Voltage lamps on a switchgear front need a housing that fits from outside, without tools, into a 92 × 44 cut-out in 2 mm painted sheet. We use three per unit, 900 a year.

Datum: centre of the cut-out, seen from the front.

- Nine lenses, 5.8 mm with a 7.5 mm collar behind, show at (−31.5, 6), (−15, 6), (4, 6), (20.5, 6), (38, 13), (−31.5, −5.5), (−5.5, −5.5), (20.5, −5.5), (39, −5.5).
- A circuit board, 85 × 37 × 1.6, lies parallel to the sheet with its front 10 mm behind the sheet's face. Two 2.9 mm tapping screws hold it from behind, at (−38, 14) and (38, −14). Its plugs face the rear.

The material must not feed a flame, and bare hands must not reach the board from the front. Extra-low voltage, indoors.

Nine lens holes, two screw posts and two snap arms in one piece call for injection moulding, and 900 a year justifies a small mould. I choose flame-retardant polycarbonate, because the arms must bend and the case sits on electrical gear.

The front is a rim of 104 × 48 mm, 4 mm high, which hides the cut edge by 6 mm at the ends and 2 mm above and below. Behind it a box of 91.6 × 43.6 enters the cut-out and runs back 30 mm, open at the rear for the plugs. Walls are about 2 mm. The rim is hollow behind its ends to keep that thickness and avoid sinks. Above and below the box it is still solid as drawn, 4.5 × 4 mm in section, and can sink on the visible face. A groove 1.2 mm wide and 2 mm deep, from behind and close along the outside of the box, must go in there before the mould is made. It must break off for 16 mm at each arm, where the barb stands in the way of its steel. There the slide that forms the catch must draw inward and hollow the bar from inside, 2 mm deep and up to 2 mm from the rim's edge. The box has 0.6° of draft.

One arm above and one below, 12 mm wide and about 18 mm long, carry barbs that catch behind the sheet. Each bends 0.6 mm on the way in: strain 1.5 × 2 × 0.6 / 17.1² = 0.6 %, easy for polycarbonate. The barbs leave room for the paint: 2 mm sheet with 0.06 to 0.1 mm of paint on each face is 2.12 to 2.2 mm thick, and its own tolerance adds or takes about 0.1 mm. With a catch 2.15 mm behind the rim, many cases would not snap home, so at the cut edge the barbs catch at 2.45 mm. That clears the thickest sheet by 0.15 mm, and leaves the case 0.43 mm of play on the thinnest. Two 6 mm posts hold the board at its depth.

The model, in FreeCAD:

```python
"""Indicator case. A tray behind a hollow rim; two sprung arms catch behind the fascia."""

import math

import FreeCAD as App
import Part
from FreeCAD import Vector

T = 2
INDICATOR_W, INDICATOR_H = 104, 48
CUTOUT_W, CUTOUT_H = 92, 44
LENSES = {"Yellow": [(-31.5, 6)], "Red": [(4, 6)], "White": [(20.5, 6), (39, -5.5)],
          "Green": [(-15, 6), (-31.5, -5.5), (-5.5, -5.5), (20.5, -5.5), (38, 13)]}
LENS_D = 6
CASE_FRONT, CASE_DEPTH, CASE_WALL, ARM_ROOT, ARM_WINDOW = 4, 30, 2, -20, 16
CATCH_Z = -T - 0.4  # leaves room for the sheet's paint and tolerance
BOARD_BACK = 10
BOARD_SCREWS = [(-38, 14), (38, -14)]


def rounded_rect(w, h, r, x, z):
    corners = ((1, 1, 0), (-1, 1, 90), (-1, -1, 180), (1, -1, 270))
    arcs = [Part.makeCircle(r, Vector(x + i * (w / 2 - r), j * (h / 2 - r), z), Vector(0, 0, 1), a, a + 90)
            for i, j, a in corners]
    edges = []
    for arc, following in zip(arcs, arcs[1:] + arcs[:1]):
        edges += [arc, Part.makeLine(arc.Vertexes[-1].Point, following.Vertexes[0].Point)]
    return Part.Wire(edges)


def tapered_block(w, h, r, amount, taper, x=0, z=0):
    """A rounded block from z to z + amount, drawn in by the taper at its far end."""
    inset = abs(amount) * math.tan(math.radians(taper))
    near = rounded_rect(w, h, r, x, z)
    far = rounded_rect(w - 2 * inset, h - 2 * inset, r - inset, x, z + amount)
    return Part.makeLoft([near, far], True, True)


def rod(d, z0, z1, at):
    return [Part.makeCylinder(d / 2, z1 - z0, Vector(x, y, z0)) for x, y in at]


def case_room():
    return tapered_block(CUTOUT_W - 4.4, CUTOUT_H - 4.4, 1.5,
                         CASE_DEPTH + CASE_FRONT - CASE_WALL, 0.6, z=-CASE_DEPTH)


floor, edge = CASE_FRONT - CASE_WALL, CUTOUT_H / 2

case = tapered_block(INDICATOR_W, INDICATOR_H, 2, CASE_FRONT, 2)
rim_w = INDICATOR_W / 2 - CASE_WALL - CUTOUT_W / 2
for s in (-1, 1):
    case = case.cut(tapered_block(rim_w, 2 * edge, 1, floor, 2, x=s * (CUTOUT_W + rim_w) / 2))
case = case.fuse(tapered_block(CUTOUT_W - 0.4, CUTOUT_H - 0.4, 3, -CASE_DEPTH, 0.6)).removeSplitter()

for s in (-1, 1):  # barbs
    points = [(s * (edge - 0.6), CATCH_Z), (s * (edge + 0.6), CATCH_Z - 0.1),
              (s * (edge + 0.6), CATCH_Z - 0.9), (s * (edge - 0.6), -8)]
    profile = Part.makePolygon([Vector(-7, y, z) for y, z in points + points[:1]])
    case = case.fuse(Part.Face(profile).extrude(Vector(14, 0, 0)))
case = case.removeSplitter().cut(case_room())

window = Part.makeBox(ARM_WINDOW, 2 * INDICATOR_H, -ARM_ROOT,
                      Vector(-ARM_WINDOW / 2, -INDICATOR_H, ARM_ROOT))
arm = Part.makeBox(12, 2 * INDICATOR_H, CATCH_Z - ARM_ROOT, Vector(-6, -INDICATOR_H, ARM_ROOT))
case = case.cut(window.cut(arm))

post_h = floor + BOARD_BACK
post_r = 3 - post_h * math.tan(math.radians(0.6))
case = case.fuse([Part.makeCone(post_r, 3, post_h, Vector(x, y, -BOARD_BACK)) for x, y in BOARD_SCREWS])
case = case.removeSplitter()
case = case.cut([Part.makeCone(1.25, 1.1, post_h, Vector(x, y, -BOARD_BACK)) for x, y in BOARD_SCREWS])
case = case.cut(rod(LENS_D, floor, CASE_FRONT, [at for points in LENSES.values() for at in points]))

result = case.removeSplitter()
Part.show(result)
```
